- Seals a hose inlet's flange to the side of a painting robot's forearm.
- Datum: the centre of the forearm's opening, 220 × 80 mm with 12 mm corners.
- The seat is a rebate round that opening, 5.5 mm wide and 1.6 mm deep, open toward the hole.
- The flange is flat and bears on the metal outside the rebate. A 1 mm high spigot on it stands 1 mm inside the opening's edge.
- Eight M5 screws lie outside the rebate, at 38 and 114 mm either way along and 52 mm either way across.
- Paint solvents and wash-down, IP65. The joint is opened only for repairs.
- 200 a year.

Solvent decides the rubber: FKM stands hydrocarbons that would swell common sheet. Ketones and esters swell FKM too, so it is to be tested with the shop's own solvents. The shape is a plain flat ring, so it is cut from sheet by a plotter's knife or a water jet and needs no die at 200 a year. It must not be laser cut: burnt FKM gives off hydrogen fluoride, which is poisonous and corrosive.

A 2 mm sheet in a 1.6 mm rebate is squeezed by 20%. The flange stops on metal, so that figure does not depend on the fitter. The ring keeps 0.4 mm from the rebate's outer wall and from the opening's edge, which makes it 230.2 × 90.2 mm outside and 4.7 mm wide.

Rubber keeps its volume. Squeezed, the strip wants 4.7 × 2 / 1.6 = 5.9 mm of width in a 5.5 mm rebate. The extra 0.4 mm bulges into the 1 mm gap before the flange's spigot. All screws lie outside, so the ring has no holes to leak.

The part in OpenSCAD (millimetres):

```openscad
// Inlet gasket.

$fn = 96;

GASKET = 2;
REBATE_WIDTH = 5.5;
GASKET_PLAY = 0.4;

INLET_WINDOW = [220, 80, 12];  // length, width, corner radius

eps = 0.01;

module oblong(length, width, radius) {
    offset(r = radius)
        square([length - 2 * radius, width - 2 * radius], center = true);
}

// An oblong that stands so far outside the one of these sizes.
module grown(sizes, by) {
    oblong(sizes[0] + 2 * by, sizes[1] + 2 * by, sizes[2] + by);
}

module inlet_window(by) {
    grown(INLET_WINDOW, by);
}

difference() {
    linear_extrude(GASKET)
        inlet_window(REBATE_WIDTH - GASKET_PLAY);
    translate([0, 0, -eps])
        linear_extrude(GASKET + 2 * eps)
            inlet_window(GASKET_PLAY);
}
```
